Twelve joints in each vacuum valve, from link knees to wheel axles, are to share one pin. At 600 valves that makes 7,200 a year.

- Every joint is a stack 9.2 mm long with holes of 4 mm, H7 or H9.
- The hardest one: a 4 mm link between two 2.5 mm plates, with 0.1 mm of play on each side, loaded with 1,350 N.
- One end may be sunk: some joints have a recess 6.5 mm wide, the shallowest 1.4 mm deep.
- Pins go in from one side and must come out again at service.
- Joints turn through up to 141°, and wheels run freely on the pin.
- Play comes off the valve's sealing force, so keep it to about 0.05 mm.
- High vacuum, bakes at 200 °C, no grease or oil.

Bending sets the material. With 675 N on each side at a lever of 2.35 mm, a 3.96 mm shank sees 1,586 / 6.1 = 260 MPa. Annealed 304 would yield, so the pin is 17-4PH, aged after turning. It runs dry, without grease, and bare it would gall: the links are 17-4PH too, and 1,350 N on 4 x 3.96 mm is 85 MPa, while bare pairs of this steel can seize from some 15 MPa. So the shank gets a sputtered film of molybdenum disulphide, about 0.001 mm thick, after ageing. In vacuum such a film bears several hundred MPa, and it stands the bake; moist air wears it faster, so strokes before pumping down are kept few. The shank's size below is measured over the film.

The shank is 3.96 mm, toleranced only upward by 0.022 mm. In a 4 mm H7 hole that leaves 0.018 to 0.052 mm of play. In an H9 hole it can reach 0.070 mm, some 0.02 mm too much, so the links' designer is asked to ream their H9 holes to H7 as well, 4.000 to 4.012 mm.

A head 6 mm wide and 1.2 mm high disappears in the shallowest recess. At the other end a groove for a standard 3.2 mm E-ring starts 9.3 mm below the head, so each stack keeps 0.1 mm of end play and the ring pulls off at service. The tip is chamfered 0.4 mm to find its hole. The whole pin comes off a bar-fed lathe, and is aged and coated in batches, which suits 7,200 a year.

The part in CadQuery (millimetres):

```python
"""Link pin."""

import cadquery as cq

EDGE = 0.4
PLAY = 0.04  # measured over the shank's film of molybdenum disulphide, about 0.001 mm thick
PIN_D, PIN_HEAD_D, PIN_HEAD_T, CLIP_D, CLIP_GROOVE, PIN_TIP = 4, 6, 1.2, 3.2, 0.7, 1
THIN, THICK, SIDE_PLAY = 2.5, 4, 0.1  # sheet for the links
FORK = THICK + 2 * SIDE_PLAY
STACK = FORK + 2 * THIN


def turned(*corners):
    """A solid of revolution about z, from (diameter, z) corners."""
    return (
        cq.Workplane("XZ")
        .polyline([(d / 2, z) for d, z in corners])
        .close()
        .revolve(360, (0, 0, 0), (0, 1, 0))
    )


def pin_end(z):
    """A groove for a DIN 6799 E-ring, from z on, and the pin's tip."""
    d, tip = PIN_D - PLAY, z + CLIP_GROOVE + PIN_TIP
    return [(d, z), (CLIP_D, z), (CLIP_D, z + CLIP_GROOVE), (d, z + CLIP_GROOVE), (d, tip - EDGE), (d - 2 * EDGE, tip), (0, tip)]


result = turned((0, -PIN_HEAD_T), (PIN_HEAD_D, -PIN_HEAD_T), (PIN_HEAD_D, 0), (PIN_D - PLAY, 0), *pin_end(STACK + SIDE_PLAY))
```
